Two laser scanners look out through a slot round the robot's base. We need the slot's floor, which also carries what stands in it. Datum: middle of the base, y back, z from ground, mm.

It lies inside a 2 mm band whose outside is 600 x 760, with ends of R1000 and corners of R100. Twelve posts with M4 threads end at z 270: (±290, ±32), (±290, ±190), (±112, -340), (±112, 358). Pillars with M4 stand on top at (±160, ±190) and (±42, -265).

From below, against z 270, hang the scanners (0.55 kg) at (222, 280) and (-222, -280), turned 45 degrees: turret 64, M4 on 66 x 66, window from z 278 up. A camera has M3 at (±22.5, -363). A cable bush needs 18 at (0, -265).

An aluminium well, 206 x 448 outside with R14 corners, centred on (0, 35), passes through and hangs from it. 50 a year.

Everything here meets one level, so a flat laser-cut plate is enough, and all holes come in the same cut. The well is aluminium and hangs from this piece, so I use 5052, which can be welded to it; the opening follows the well's outside for a seam all round. At 206 x 448, like the well, it would have no play, and a bent well that comes out a few tenths long wouldn't go in. So the opening is 0.3 mm larger all round, 206.6 x 448.6 with R14.3 corners; the seam bridges that gap. Plate and well are coated together afterwards.

The scanners limit the thickness. The plate starts at z 270 and their windows at 278. With 3 mm of plate, the 4 mm heads of the M4 screws end at z 277, just below the beam. A 5 mm plate would put them in view.

The outline keeps 0.5 mm from the band's inner face, which leaves room for the coating. Each scanner turret has a 66 mm hole, 1 mm clear all round. The M4 holes are 4.5 and the camera's 3.4, which gives twelve posts some room to line up.

The model, in CadQuery:

```python
"""Shelf. The black floor of the slot that the scanners look through. Its underside is at z = 0 here, which is 270 above the ground."""

import math
import cadquery as cq

CLEAR = {2.5: 2.9, 3: 3.4, 4: 4.5, 5: 5.5, 6: 6.6, 8: 9, 10: 11}  # clearance holes


def sin(a):
    return math.sin(math.radians(a))


def cos(a):
    return math.cos(math.radians(a))


SHEET = 2  # of the aluminium covers

BASE_W, BASE_L, BOW_R, CORNER_R = 600, 760, 1000, 100
BASE_END = BASE_L / 2
BAND = (214.5, 273)
SHELF_Z = 270
THICK = BAND[1] - SHELF_Z
WELL_HALF = 99
WELL_R = 10
WELL_Y = (-185, 255)
WELL_PLAY = 0.3  # round the bent well, which may come out a few tenths long; the seam bridges it
LIDAR_Y = -265
POST = 16
SIDE_POSTS, END_POSTS = (32, BASE_END - 190), [(x, y) for x in (-112, 112) for y in (40 - BASE_END, BASE_END - 22)]
PILLARS = [(x, y) for x in (-160, 160) for y in (-SIDE_POSTS[1], SIDE_POSTS[1])]
LIDAR_FEET = [(x, LIDAR_Y) for x in (-42, 42)]
SCANNERS = [(side * 222, side * (BASE_END - 100)) for side in (-1, 1)]  # each sees along one end and one side; nothing stands in their fans
SCANNER_TURN = 45
SCANNER_HOLES = [
    (sx + x * cos(SCANNER_TURN) - y * sin(SCANNER_TURN), sy + x * sin(SCANNER_TURN) + y * cos(SCANNER_TURN))
    for sx, sy in SCANNERS
    for x in (-33, 33)
    for y in (-33, 33)
]
BASE_CAMERA_HOLES = [(x, 17 - BASE_END) for x in (-22.5, 22.5)]


def plan(inset=0):
    a = math.degrees(math.asin((BASE_W / 2 - CORNER_R) / (BOW_R - CORNER_R)))
    r = CORNER_R - inset
    bow = ((BOW_R - inset) * sin(a), BASE_END - BOW_R + (BOW_R - inset) * cos(a))
    side = (BASE_W / 2 - inset, bow[1] - r * cos(a))
    half = (a + 90) / 2
    mid = (BASE_W / 2 - CORNER_R + r * sin(half), side[1] + r * cos(half))  # halfway round the corner
    return (
        cq.Workplane("XY")
        .moveTo(-bow[0], bow[1])
        .threePointArc((0, BASE_END - inset), bow)
        .threePointArc(mid, side)
        .lineTo(side[0], -side[1])
        .threePointArc((mid[0], -mid[1]), (bow[0], -bow[1]))
        .threePointArc((0, inset - BASE_END), (-bow[0], -bow[1]))
        .threePointArc((-mid[0], -mid[1]), (-side[0], -side[1]))
        .lineTo(-side[0], side[1])
        .threePointArc((-mid[0], mid[1]), (-bow[0], bow[1]))
        .close()
    )


def well(height, grow=0):
    return (
        cq.Workplane("XY", origin=(0, sum(WELL_Y) / 2, 0))
        .rect(2 * (WELL_HALF + grow), WELL_Y[1] - WELL_Y[0] + 2 * grow)
        .extrude(height)
        .edges("|Z")
        .fillet(WELL_R + grow)
    )


BUSH = (14, 18, 21)  # for cables: bore, outside, length


def post_places():
    return [(side * (BASE_W / 2 - SHEET - POST / 2), sign * y) for side in (1, -1) for y in SIDE_POSTS for sign in (1, -1)] + END_POSTS


shelf = (
    plan(SHEET + 0.5)
    .extrude(THICK)
    .cut(well(THICK, 2 * SHEET + WELL_PLAY))
    .faces(">Z")
    .workplane(origin=(0, 0, 0))
    .tag("top")
    .pushPoints(PILLARS + LIDAR_FEET + post_places() + SCANNER_HOLES)
    .hole(CLEAR[4])
    .workplaneFromTagged("top")
    .pushPoints(BASE_CAMERA_HOLES)
    .hole(CLEAR[3])
    .workplaneFromTagged("top")
    .pushPoints(SCANNERS)
    .hole(2 * 33)
    .workplaneFromTagged("top")
    .pushPoints([(0, LIDAR_Y)])
    .hole(BUSH[1])
)

result = shelf
```
